- Houses one motor and its speed controller at the end of a drone's arm, and passes the rotor's lift to the arm.
- Datum: rotor axis, z = 0 at the motor's mounting face; the arm comes from -x.
- A motor plate with four spokes, reaching radius 52.5, lies under z = 0. Its holes are on a 96 mm circle at 45°.
- The motor turns above it, 87 mm across. A rain cap turns with it; the cap's rim has an inside radius of 49.8 and ends at z = 21.
- Speed controller: down to z = -70 near the axis, with its plugs toward -x. A flat cover closes the foot.
- Arm fitting: a neck about 40 mm across enters from -x near z = -53, rising at 17° toward the rotor axis. Its flange laps the outside from z = -91 to -19.
- Lift 47 N; tilt about 6 N m, estimated.
- Cooling air rises through it. Rain. 720 a year.

Thrust should press parts together, so the motor plate goes in from below. It bears on a 1.5 mm ledge and four 6 mm bosses at z = 0, so lift doesn't load the screws. In flight only tilt pulls on them, with 6,000 / 96 - 12 = about 50 N.

The bell widens downward, from 97 mm across at the top to about 119 near the foot. That lets the core leave, and PA6-GF30 moulds well at the even 1.2 mm wall. The top rim, 48.5 mm in radius, stays inside the cap's rim and 1 mm below it, so air gets out and rain is thrown clear.

The foot is cut at 14°, lower toward the arm. It reaches z = -91 there, which backs the whole flange; a level cut at -76 would leave the flange's lowest 15 mm hanging free. The slope also gives the plugs depth on that side.

An oval window, 42.6 × 39.8 mm, takes the neck and needs one slide in the mould. The neck's underside is at z = -74.7 where it meets the bell's outer face, and the window ends at -74.8, so it clears the neck by 0.1 mm. A window 42 mm high would end at -74.5, and they would collide by 0.2 mm. Two rivet holes lie beside its lower end.

The part in FreeCAD (millimetres):

```python
"""Pod."""

import math
import FreeCAD as App
import Part
from FreeCAD import Vector

WHEELBASE = 1600
PILOT = {2.2: 1.7, 2.9: 2.3}  # holes for thread-forming screws
RIVET_HOLE = 3.3
DRAFT = 0.6


def sin(degrees):
    return math.sin(math.radians(degrees))


def cos(degrees):
    return math.cos(math.radians(degrees))


def tan(degrees):
    return math.tan(math.radians(degrees))


def round_about(circle, count, start=0):
    """Places spaced evenly on a circle of that diameter."""
    return [Vector(circle / 2 * cos(start + 360 * k / count), circle / 2 * sin(start + 360 * k / count), 0) for k in range(count)]


ARM_ROOT = 53
ARM_BEND_R = 900
ARM_RISE = 17
ARM_TIP = 176
COUPLING_X = 236
FLANGE_T = 2.5
ARM_START = COUPLING_X + FLANGE_T
ARM_END_X = ARM_START + ARM_ROOT + ARM_BEND_R * sin(ARM_RISE) + ARM_TIP * cos(ARM_RISE)
POD_CURVE = [(48.5, 20), (54, 0), (57.5, -22), (59, -48), (59.6, -74), (60, -100)]  # radius, height
POD_WALL, POD_LEDGE, POD_FOOT, POD_SLANT = 1.2, 1.5, -76, 14
POD_WINDOW, POD_WINDOW_Z = (42.6, 39.8), -53.5  # high enough for the neck, which rises through the wall
POD_SCREWS, POD_BOSS_D, POD_SCREW_L = 96, 6, 13  # four bosses for the motor plate
POD_RIVET_R, POD_RIVET_Z, POD_RIVET_ANGLE, POD_RIVET_GRIP = 60.9, -73, 24, 2.5  # two rivets under the arm, where lift would peel the flange
PLATE_T = 3

ORIGIN = Vector(0, 0, 0)
AXIS_Z = Vector(0, 0, 1)


def drafted(diameter, length, lean=DRAFT):
    """A pin that stands on z = 0 and narrows upward; with a negative lean it widens."""
    return Part.makeCone(diameter / 2, diameter / 2 - length * tan(lean), length)


def slot(separation, diameter):
    """The outline of a slot along x, centred on the origin."""
    a, r = separation / 2, diameter / 2
    return Part.Wire([
        Part.LineSegment(Vector(-a, -r, 0), Vector(a, -r, 0)).toShape(),
        Part.Arc(Vector(a, -r, 0), Vector(a + r, 0, 0), Vector(a, r, 0)).toShape(),
        Part.LineSegment(Vector(a, r, 0), Vector(-a, r, 0)).toShape(),
        Part.Arc(Vector(-a, r, 0), Vector(-a - r, 0, 0), Vector(-a, -r, 0)).toShape(),
    ])


def turned(curve, corners):
    """A solid of revolution, from a smooth curve closed by straight lines through the corners."""
    spline = Part.BSplineCurve()
    spline.interpolate([Vector(r, 0, z) for r, z in curve])
    lines = Part.makePolygon([Vector(r, 0, z) for r, z in [curve[-1], *corners, curve[0]]])
    profile = Part.Face(Part.Wire([spline.toShape()] + lines.Edges))
    profile.rotate(ORIGIN, AXIS_Z, 30)  # keeps the seam clear of the bosses and the window
    return profile.revolve(ORIGIN, AXIS_Z, 360)


POD_SPOTS = round_about(POD_SCREWS, 4, 45)


def pod_skin():
    """The bell as a solid, before its foot is cut off."""
    return turned(POD_CURVE, [(0, POD_CURVE[-1][1]), (0, POD_CURVE[0][1])])


def pod_room():
    """The bell's hollow, with the ledge and the bosses that the motor plate lifts against."""
    (top_r, top), *curve = [(r - POD_WALL, z) for r, z in POD_CURVE]
    ledge = curve[0][0] - POD_LEDGE
    room = turned(curve, [(0, curve[-1][1]), (0, top), (top_r, top), (ledge - 0.2, 6), (ledge, 0)])

    foot = slot(POD_BOSS_D, POD_BOSS_D)
    head = slot(POD_BOSS_D, POD_BOSS_D + 2 * top * tan(DRAFT)).translated(Vector(0, 0, top))
    boss = Part.makeLoft([foot, head], True, True)
    boss.translate(Vector((POD_SCREWS + POD_BOSS_D) / 2, 0, 0))
    room = room.cut([boss.rotated(ORIGIN, AXIS_Z, 45 + 90 * k) for k in range(4)])

    pilot = drafted(PILOT[2.9] + 0.2, POD_SCREW_L - PLATE_T + 1)
    return room.fuse([pilot.translated(spot) for spot in POD_SPOTS]).removeSplitter()


def pod_window(reach):
    """The opening for the sleeve's neck, toward -x."""
    length, width = POD_WINDOW
    window = Part.Face(slot(length - width, width))
    window.Placement = App.Placement(Vector(0, 0, POD_WINDOW_Z), App.Rotation(Vector(0, 1, 0), -90))
    return window.extrude(Vector(-reach, 0, 0))


def make_pod():
    below = Part.makeBox(200, 200, 100, Vector(-100, -100, -100))
    below.Placement = App.Placement(Vector(0, 0, POD_FOOT), App.Rotation(Vector(0, 1, 0), -POD_SLANT))
    pod = pod_skin().cut(below)
    pod = pod.cut(pod_room())
    pod = pod.cut(pod_window(WHEELBASE / 2 - ARM_END_X))
    rivet = Part.makeCylinder(RIVET_HOLE / 2, 2 * POD_RIVET_GRIP, Vector(-POD_RIVET_R, 0, POD_RIVET_Z), Vector(1, 0, 0))
    pod = pod.cut([rivet.rotated(ORIGIN, AXIS_Z, side * POD_RIVET_ANGLE) for side in (-1, 1)])
    return pod.removeSplitter()


result = make_pod()
Part.show(result)
```
